A toy dinosaur's right foot needs an inner half that closes the gear case at 49.7 mm from the mid-plane and holds the motor and the ankle; with the ankle as datum (x forward, z up), 2.6 mm screws enter from inside at (24.5, −15.5) and (−22, −27.2), and 3 mm sockets face it at (−42, −46) and (2, −43). The motor, 20 mm round with flats 15 mm apart facing fore and aft, has its front at 38.5 mm at (−1, −18.5), and its cover's screws stand 15.8 mm before and behind it, seated at 30 mm; the leg's 10 mm pin comes from outside, has its barbs at 38.2 mm, and brings up to 120 N. Gear pins of 2 mm start at 40 mm at (6.2, −26.2), (13.5, −33.7), (21.4, −40.6) and (31.7, −42.4), and 3 mm axles at (39, −49) and (−30, −49) carry 22 mm wheels inward of 38.2 mm, under a cover at 21.5 mm with 4 mm pegs at (−17.5, −37.4) and (26.5, −37.6), and a claw has 2.6 mm pegs at (44.5, −31.8) and (54.5, −36.8); 50,000 a year.

The motor must stand square to the gears, so its seat is part of the case: a flatted collar 3.5 mm deep with 0.1 mm round the can, and a 7.6 mm hole for the nose and pinion. Two bosses beside it take the motor cover's screws, so the motor can be changed without opening the gears.

The ankle is a plain bore, 11.2 mm long, which widens from 10.25 mm at its inner end to 10.47 mm at its mouth; the pin has the same draft, so the play is 0.25 mm all along. 120 N over 10 × 11.2 mm is 1.1 MPa, which ABS carries without a bush. A 13.4 mm recess at its inner end gives the pin's barbs room to spread.

An arch over the wheels is open at its end, so this injection moulding draws straight. The case screws sink into deep pockets, and two pegs align the halves. Blind holes hold the gear pins, and the axles turn in 3.2 mm bores in the case itself.

The model, in CadQuery:

```python
"""Right inner foot.

Outlines are drawn in the robot's side view: x forward from the hip, y up from the floor. Levels are distances from the mid-plane.
The finished part has its origin on the ankle's axis at the mid-plane, with X forward, Y up (the brief's z) and Z outward.
"""

import math
import cadquery as cq

WALL = 1.8
DRAFT = 1.5
PIVOT_DRAFT = 0.55
PLAY = 0.25  # in a plastic pivot, on the diameter
END_PLAY = 0.3
GRIP = 0.09  # of a peg across the flats of its six-sided socket; the steel of each is cut to fit at the tool trial
LAND, SEAT_TAPER = 1.6, 0.012  # the straight length of a seat, and its draft beyond that
PEG = 4
SMALL_PEG = 3
S = "smooth"  # marks a point that an outline curves through; a number in its place is a corner's radius
PILOT, SCREW_HOLE, HEAD_ROOM, SCREW_BOSS = 2, 2.9, 5.4, 6
ANKLE = (10, 60)
WHEEL_D = 22
FRONT_AXLE, REAR_AXLE = (49, WHEEL_D / 2), (-20, WHEEL_D / 2)
MOTOR = (9, 41.5)
ANKLE_D = 10
LEG_W = (50, 58.5)
FOOT_SPLIT = LEG_W[0] - END_PLAY
CASE_W = (38.5, 61.5)
FENDER_W = (21.5, 77.5)
TOE_T = 2.5
ANKLE_SNAP = (ANKLE, ANKLE_D, LEG_W[1], CASE_W[0] - END_PLAY)
CASE = [(-41, 6.5, 2), (-20, 6, 30), (2, 7.8, 30), (16, 10, 30), (31, 9.3, 12), (41, 4, S), (49, 1.8, S), (55.7, 4.3, S), (58.4, 11, S), (56.3, 18.5, S), (51, 24.6, S), (44, 27.8, 1.5), (36, 45, 1.5), (20, 46, 20), (9, 48, 20),
        (-5, 48, 2), (-16, 36.5, 10), (-30, 29.5, S), (-38.3, 20.5, S)]
FENDER = [(63.2, 7.6), (63.1, 12.5, S), (59.8, 20.1, S), (52, 24.9, S), (42, 26.8, S), (26, 27.5, S), (8, 27, S), (-13, 28, S), (-27, 25.6, S), (-35.6, 18.7, S), (-38.8, 10.6)]
FENDER_STEP, FENDER_STEP_W = [(-23, 25.9), (-13, 29, S), (8, 28.2, S), (26, 28.7, S), (38, 28.2), (38, 26.4), (26, 26.8, S), (8, 26.3, S), (-13, 27.2, S)], 7
CASE_RIDGES = [(39.9, 35), (41.4, 31.8)]
TOE = [(38, 30), (53.5, 31.3, S), (66, 26.8, S), (72.7, 16.5, S), (73.5, 7, 2), (68, 5.3, S), (58, 7.5, 3), (46, 12)]
FOOT_SCREWS = [(34.5, 44.5), (-12, 32.8)]
FOOT_PEGS = [(-32, 14), (12, 17)]
COVER_PEGS = [(-7.5, 22.6), (36.5, 22.4)]
SMALL_CLAW_PEGS, CLAW_PEG = [(54.5, 28.2), (64.5, 23.2)], 2.6
MOTOR_D = 20
MOTOR_FLATS = 15
MOTOR_COLLAR = 3.5
MOTOR_SCREWS = 15.8
MOTOR_EAR = 8.5
MODULE = 0.5
PINION_TEETH = 12
WHEEL_TEETH = 30
FINAL_MODULE = 0.7
FINAL_TEETH = 10
AXLE_TEETH = 18
GEAR_STEP, GEAR_W, GEAR_PIN, GEAR_PIN_LENGTH = 3, 41, 2, 20
GEAR_WAYS = (-47, -46, -41)
WHEEL_AXLE_D = 3


def polar(at, length, angle):
    return at[0] + length * math.cos(math.radians(angle)), at[1] + length * math.sin(math.radians(angle))


def heading(a, b):
    return math.degrees(math.atan2(b[1] - a[1], b[0] - a[0]))


def laid(outline, at):
    """An outline drawn about the origin, set at a place."""
    return [(at[0] + p[0], at[1] + p[1], *p[2:]) for p in outline]


def oblong(at, length, width, radius=0.5):
    return laid([(a * length / 2, b * width / 2, radius) for a, b in ((-1, -1), (1, -1), (1, 1), (-1, 1))], at)


def hexagon(at, flats):
    return [(*polar(at, flats / math.sqrt(3), 60 * k), 0.3) for k in range(6)]


def around(items):
    return zip(items[-1:] + items[:-1], items, items[1:] + items[:1])


def phase(z):
    return math.atan2(z.imag, z.real)


def mitre(a, b, c):
    """The way that corner b moves when both its edges move 1 to the left."""
    n, m = 1j * (b - a) / abs(b - a), 1j * (c - b) / abs(c - b)
    return (n + m) / (1 + (n / m).real)


def corners(outline):
    """The outline's corners, anticlockwise, each with the radius that its edges have room for; inside corners count negative."""
    if sum(a[0] * b[1] - a[1] * b[0] for a, b, _ in around(outline)) < 0:
        outline = outline[::-1]
    points, wanted = [complex(*p[:2]) for p in outline], [p[2] if len(p) > 2 else 0.8 for p in outline]
    bend = lambda a, b, c: phase((c - b) / (b - a))
    reach = lambda a, b, c: min(abs(b - a), abs(c - b)) / 2
    points = [b - (r == S) * mitre(a, b, c) * reach(a, b, c) * math.tan(bend(a, b, c) / 4) for (a, b, c), r in zip(around(points), wanted)]
    return [(three[1], math.copysign(min(500 if r == S else r, reach(*three) / math.tan(abs(bend(*three)) / 2)), bend(*three))) for three, r in zip(around(points), wanted) if abs(bend(*three)) > 0.002]


def shrunk(outline, by):
    """The outline of what lies a wall's thickness further in; edges that vanish on the way are dropped."""
    rows = corners(outline)
    while True:
        moved = [b[0] + by * mitre(a[0], b[0], c[0]) for a, b, c in around(rows)]
        left = [((moved[k] - moved[k - 1]) / (rows[k][0] - rows[k - 1][0])).real * abs(rows[k][0] - rows[k - 1][0]) for k in range(len(rows))]
        k = left.index(min(left))
        if left[k] > 1:
            return [(p.real, p.imag, max(math.copysign(1, r) * (r - by), 0.6)) for p, (_, r) in zip(moved, rows)]
        rows[k] = ((rows[k][0] + rows[k - 1][0]) / 2, max(rows[k][1], rows[k - 1][1], key=abs))
        del rows[k - 1]


def contour(outline, level, inset=0):
    """The outline as lines and arcs at a level."""
    rows, arcs, edges = corners(outline), [], []
    spot = lambda p: cq.Vector(p.real, p.imag, level)
    for (a, _), (b, r), (c, _) in around(rows):
        u, v, sign = (b - a) / abs(b - a), (c - b) / abs(c - b), math.copysign(1, r)
        radius, half, b = max(sign * (r - inset), 0.1), abs(phase(v / u)) / 2, b + inset * mitre(a, b, c)
        arcs.append((b - u * radius * math.tan(half), b + (v - u) / abs(v - u) * radius * (1 / math.cos(half) - 1), b + v * radius * math.tan(half)))
    for _, arc, following in around(arcs):
        edges.append(cq.Edge.makeThreePointArc(*map(spot, arc)))
        if abs(following[0] - arc[2]) > 1e-6:
            edges.append(cq.Edge.makeLine(spot(arc[2]), spot(following[0])))
    return cq.Wire.assembleEdges(edges)


def tapers(foot, top, mid, edge, draft):
    """Levels and insets of a drafted feature that is widest at mid, or else at its foot, and has its top edge broken."""
    mid, slope = foot if mid is None else mid, math.tan(math.radians(draft))
    shoulder = top - math.copysign(edge, top - foot)
    levels = [foot, *[mid] * ((mid - foot) * (shoulder - mid) > 1e-6), shoulder]
    return [(z, abs(z - mid) * slope) for z in levels] + [(top, abs(shoulder - mid) * slope + 0.8 * edge)] * bool(edge)


def pad(outline, foot, top, mid=None, draft=DRAFT, inset=0):
    """An outline extruded with draft."""
    return cq.Solid.makeLoft([contour(outline, z, inset + d) for z, d in tapers(foot, top, mid, 0, draft)], True)


def turned(at, profile):
    """A profile of radii and levels, revolved about a place."""
    return cq.Workplane("XZ", origin=(*at, 0)).polyline(profile).close().revolve(360, (0, 0, 0), (0, 1, 0)).val()


def boss(at, d, foot, top, mid=None, edge=0, draft=DRAFT):
    return turned(at, [(0, foot), *((d / 2 - inset, z) for z, inset in tapers(foot, top, mid, edge, draft)), (0, top)])


def pin(at, d, foot, top):
    return boss(at, d, foot, top, draft=0)


def seat_profile(r, mouth, end):
    """Radii and levels of a peg or its hole: straight over the land, drafted beyond."""
    beyond = abs(end - mouth) - LAND
    return [(r, mouth), (r, mouth + math.copysign(LAND, end - mouth)), (r - beyond * SEAT_TAPER, end)]


def peg(at, root, mouth, tip, d):
    """It rises from its root, and is pressed into its socket from the mouth on."""
    *shank, (r, _) = seat_profile((d + GRIP) / 2, mouth, tip)
    return turned(at, [(0, root), ((d + GRIP) / 2 + abs(mouth - root) * SEAT_TAPER, root), *shank, (r + 0.4 * SEAT_TAPER, tip - 0.4), (r - 0.3, tip), (0, tip)])


def socket(at, mouth, floor, d=PEG):
    """The six-sided hole for a peg: its flats bite into the peg as a knurl would, and spare the boss."""
    return cq.Solid.makeLoft([contour(hexagon(at, 2 * r), z) for r, z in seat_profile(d / 2, mouth, floor)], True)


def pilot(at, mouth, floor):
    """The hole for a tapping screw."""
    return turned(at, [(0, mouth), *seat_profile(PILOT / 2, mouth, floor), (0, floor)])


def pin_seat(at, d, mouth, floor):
    """The hole for a steel pin: drafted from its mouth down to the land at its floor."""
    land = floor + math.copysign(LAND, mouth - floor)
    return turned(at, [(0, mouth), (d / 2 + abs(land - mouth) * SEAT_TAPER, mouth), (d / 2, land), (d / 2, floor), (0, floor)])


def bore(at, d, foot, neck):
    """The bore for a pivot pin: d and its play across at its neck, and drafted all the way from its foot."""
    return boss(at, d + PLAY + 2 * abs(neck - foot) * math.tan(math.radians(PIVOT_DRAFT)), foot, neck + math.copysign(1, neck - foot), draft=PIVOT_DRAFT)


def gear_centres():
    """The motor, the four compound gears and the front axle."""
    step, last = MODULE * (PINION_TEETH + WHEEL_TEETH) / 2, FINAL_MODULE * (FINAL_TEETH + AXLE_TEETH) / 2
    centres = [MOTOR]
    for way in GEAR_WAYS:
        centres.append(polar(centres[-1], step, way))
    gap = math.dist(centres[-1], FRONT_AXLE)
    aside = math.degrees(math.acos((step ** 2 + gap ** 2 - last ** 2) / (2 * step * gap)))
    return [*centres, polar(centres[-1], step, heading(centres[-1], FRONT_AXLE) + aside), FRONT_AXLE]


def fender():
    """The arch over the inner wheels; it is open at its end, where the cover closes it."""
    well = shrunk([(FENDER[0][0] + 0.3, -10), *((*p[:2], S) for p in FENDER), (FENDER[-1][0] - 5, -10)], WALL - 0.1)
    return pad([*FENDER, (12, 17)], face + 0.5, end, draft=0.6).cut(pad(well, end - 0.1, face, draft=0.6, inset=-0.15))


def cover_boss(at):
    """It hangs from the fender's arch."""
    r = PEG / 2 + WALL
    return laid([(-r, -r, r), (r, -r, r), (r, r + 0.3, 0.4), (-r, r + 0.3, 0.4)], at)


def motor_outline(grow, foot, top, draft=1):
    """The flatted round of a 130 motor."""
    return boss(MOTOR, MOTOR_D + 2 * grow, foot, top, draft=draft).intersect(pad(oblong(MOTOR, MOTOR_FLATS + 2 * grow, 40), foot, top, draft=draft))


def motor_screws(at=MOTOR):
    return [(at[0] + way * MOTOR_SCREWS, at[1]) for way in (1, -1)]


def pieces(*shapes):
    """Shapes that are added or cut together."""
    return cq.Workplane().add(list(shapes))


face, end = CASE_W[0], FENDER_W[0]
parting, back, collar = face + TOE_T, face + WALL, face - MOTOR_COLLAR
pins, axles = gear_centres()[1:5], (FRONT_AXLE, REAR_AXLE)
reach = [GEAR_W + k * GEAR_STEP - 0.2 for k in range(4)]
pin_floor = sum(CASE_W) / 2 - (GEAR_PIN_LENGTH / 2 + 0.1)
bearing, r = back + 2, (WHEEL_AXLE_D + PLAY - 0.05) / 2
apron = [(-7, 38), (-6.5, 46, 3), (0, 52.5, 4), (20, 52.5, 4), (28, 44)]

# gear case, toe, fender, sockets for the cover, and the bearings of gears and axles
shell = (
    cq.Workplane(obj=pad(CASE, FOOT_SPLIT, face, mid=parting, draft=1))
    .union(pieces(pad(TOE, parting, face), fender(), *(boss(p, 2.6, FOOT_SPLIT, face, mid=parting, draft=1) for p in CASE_RIDGES)))
    .union(pieces(pad(FENDER_STEP, face + 0.5, face - FENDER_STEP_W, draft=0.8), *(pad(cover_boss(p), face + 0.5, end, draft=0.6) for p in COVER_PEGS)))
    .cut(pieces(pad(shrunk(CASE, 1.6), FOOT_SPLIT + 0.1, back, draft=1)))
    .union(pieces(*(boss(p, 4.4, back - 0.2, w, draft=0.6) for p, w in zip(pins, reach)), *(boss(p, WHEEL_AXLE_D + 3.2, back - 0.2, bearing) for p in axles)))
    .cut(pieces(*(pad(hexagon(p, CLAW_PEG), parting + 1, face - 1, draft=0) for p in SMALL_CLAW_PEGS), *(socket(p, end, face - 0.5) for p in COVER_PEGS)))
    .cut(pieces(*(turned(p, [(0, bearing), (r + 0.4, bearing), (r + 0.03, bearing - 0.4), (r, face), (0, face)]) for p in axles)))
    .cut(pieces(*(pin_seat(p, GEAR_PIN + 0.04, w + 0.1, pin_floor) for p, w in zip(pins, reach))))
)

part = (
    shell
    .union(pieces(
        pad(apron, parting, face).cut(pad(shrunk(CASE, 1), 50, back - 0.1)),
        boss(ANKLE, 17.6, FOOT_SPLIT, collar, mid=parting, edge=0.4, draft=1),
        motor_outline(1.7, face + 0.2, collar),
        pad(oblong((ANKLE[0], (47.6 + 52.5) / 2), 1.8, 52.5 - 47.6 + 0.9 * 1.8, 0.45 * 1.8), parting, FOOT_SPLIT - 1.2, draft=0.7),
    ))
    .union(pieces(
        *(boss(p, SCREW_BOSS + 0.2, face + 0.2, face - MOTOR_EAR, draft=1) for p in motor_screws()),
        *(boss(p, HEAD_ROOM + 2.8, FOOT_SPLIT, face, mid=parting, draft=1) for p in FOOT_SCREWS),
        *(peg(p, back - 0.2, FOOT_SPLIT, FOOT_SPLIT + 4, SMALL_PEG) for p in FOOT_PEGS),
    ))
    .cut(pieces(
        motor_outline(0.1, face, collar - 0.1, draft=-1),
        pin(MOTOR, 7.6, face - 1, back + 0.1),
        bore(*ANKLE_SNAP),
        boss(ANKLE, 13.4, collar - 0.1, face),
        *(pilot(p, face - MOTOR_EAR, face + 0.3) for p in motor_screws()),
        *(boss(p, HEAD_ROOM + 0.3, face - 0.1, FOOT_SPLIT - WALL, draft=1) for p in FOOT_SCREWS),
        *(pin(p, SCREW_HOLE, face, 55) for p in FOOT_SCREWS),
    ))
)

result = part.translate((-ANKLE[0], -ANKLE[1], 0))
```
